- Gives a steel shoulder pin a firm seat in a cast aluminium lug under a robot's lifting deck.
- The lug is 17 mm thick with a reamed 22 mm hole. Datum: the face that the moving link runs against, 2 mm proud of the lug.
- The pin has a 15.98 mm journal that enters 7 mm behind the datum and stops on its shoulder. An M12 × 1 thread follows, to 19 mm deep.
- A 24 mm bush flange on the link rubs on the datum face.
- The link pushes with up to 6.1 kN, square to the pin, 12 mm in front of the datum.
- It has to stay put when the pin is unscrewed for service.
- 3,200 a year.

The link's push overhangs the lug, so the hole's edge is the critical spot in the aluminium. The force acts 22.5 mm from the lug's middle, a moment of 137 N m. Over a 22 mm hole 17 mm deep that gives 6 × 137,000/(22 × 17²) = 129 MPa at the edge, plus 16 MPa of direct pressure. Heat-treated cast aluminium stands this; a fine thread cut in it, screwed in and out, would not last.

The sleeve is turned from 42CrMo4. Its outside is 22.05 mm, so it holds in the hole by 0.05 mm of interference. A bolt in its own thread draws it in until the 28 mm flange, 2 mm thick, meets the lug. The flange also gives the link's bush a steel face to run on.

Inside, a 16 mm seat 7 mm deep takes the pin's side load, and the M12 × 1 thread behind it clamps the pin's shoulder. That clamping is needed: the push acts 15.5 mm from the seat's middle and tips the pin with 95 N m. The seat alone would see 6 × 95,000/(16 × 7²) = 727 MPa at its mouth, plus 54 MPa of direct pressure, and this steel yields at about 750 MPa. So the pin is tightened to 40 N m. This clamps the shoulder with about 20 kN, which holds some 60 N m of the tipping and leaves the seat about 320 MPa. The press fit alone would turn at about 65 N m, and at only 40 N m in a hole reamed 0.02 mm wide. Unscrewing the pin takes some 35 N m, and its medium-strength threadlocker adds 20 N m or more. So the sleeve must go in with retaining compound on its outside: at 10 MPa over 22 mm by 16 mm, this holds a further 120 N m. The far end has a 0.8 mm chamfer to start it straight.

CAD program (CadQuery, mm):

```python
"""Lug sleeve."""

import cadquery as cq

CRANK_T = 19
PIN_D = 16
PIN_THREAD = 12
PIN_SEAT = 7
SLEEVE_D, SLEEVE_FLANGE_D, SLEEVE_FLANGE_T = 22, 28, 2  # steel seats for the pins in the deck's lugs
CHAMFER = 0.5  # on the flange's rim and the seat's mouth

SLEEVE_R = SLEEVE_D / 2 + 0.025

flange = cq.Workplane("XY").circle(SLEEVE_FLANGE_D / 2).extrude(-SLEEVE_FLANGE_T)

sleeve = (
    cq.Workplane("XY")
    .circle(SLEEVE_R)
    .extrude(-CRANK_T)
    .faces("<Z")
    .edges()
    .chamfer(0.8)
    .union(flange)
    .faces(">Z")
    .workplane(origin=(0, 0, 0))
    .cboreHole(PIN_THREAD, PIN_D, PIN_SEAT)
    .faces(">Z")
    .edges()
    .chamfer(CHAMFER)
)

result = sleeve
```
